- Closes the lower end of a vacuum pump's housing and comes off for service.
- Datum: the housing's lower face, z = 0.
- Housing: 136 mm outside, 106 mm bore. An O-ring lies in a step from 106 to 112.5 mm. Six M5 threads on a 124 mm circle, the first at 0°.
- Above the cover a sensor ends at z = 2. Its coax lead leaves downward and needs space down to z = −5.4 to turn, within 45 mm of the axis.
- The floor is 55 mm below the datum. Nothing should stick out underneath, as the pump is rolled about.
- Load: full atmospheric pressure from below.
- 300 a year.

The lead's bend sets the depth. A recess 98 mm across goes down to z = −6, leaving 0.6 mm under the lead. With a total thickness of 10 mm, a 4 mm floor remains. As a clamped plate under 0.1 MPa it bears 0.75 × 0.1 × (49 / 4)² = 11 MPa, which is little for aluminium 6061.

The cover is turned, with seal face and lip in one chucking so that they run true. The 3 mm high lip centres it in the housing with 0.1 mm a side. The seal face is flat, since the O-ring's step is in the housing.

Six M5 screw heads sit in counterbores 5.5 mm deep, so the underside stays flush. That leaves 4.5 mm of metal under each head. Nickel plating protects the surface.

CAD program (OpenSCAD, mm):

```openscad
// Bottom cover.

$fn = 96;

SCREW_CIRCLE = 124;
SCREW_COUNT = 6;
SCREW_CLEAR = 5.5;  // M5
SINK_D = 9.5;  // counterbore for an M5 head
SINK_H = 5.5;
EDGE = 0.5;
BOSS_D = 136;
COVER_T = 10;
BOSS_BORE = 106;
COVER_LIP = 3;
COVER_ROOM_D = 98;  // the axial probe's lead turns in this room
COVER_ROOM_H = 6;
LIP_R = BOSS_BORE / 2 - 0.1;
eps = 0.01;

// Half the turned section, as (r, z).
COVER = [
    [0, -COVER_T],
    [BOSS_D / 2 - EDGE, -COVER_T],
    [BOSS_D / 2, -COVER_T + EDGE],
    [BOSS_D / 2, -EDGE],
    [BOSS_D / 2 - EDGE, 0],
    [LIP_R, 0],
    [LIP_R, COVER_LIP - EDGE],
    [LIP_R - EDGE, COVER_LIP],
    [COVER_ROOM_D / 2, COVER_LIP],
    [COVER_ROOM_D / 2, -COVER_ROOM_H],
    [0, -COVER_ROOM_H]
];

module clear_holes() {
    for (k = [0 : SCREW_COUNT - 1])
        rotate([0, 0, k * 360 / SCREW_COUNT])
            translate([SCREW_CIRCLE / 2, 0, -COVER_T - eps]) {
                cylinder(d = SCREW_CLEAR, h = COVER_T + 2 * eps);
                cylinder(d = SINK_D, h = SINK_H + eps);
            }
}

difference() {
    rotate_extrude($fn = 360) polygon(COVER);
    clear_holes();
}
```
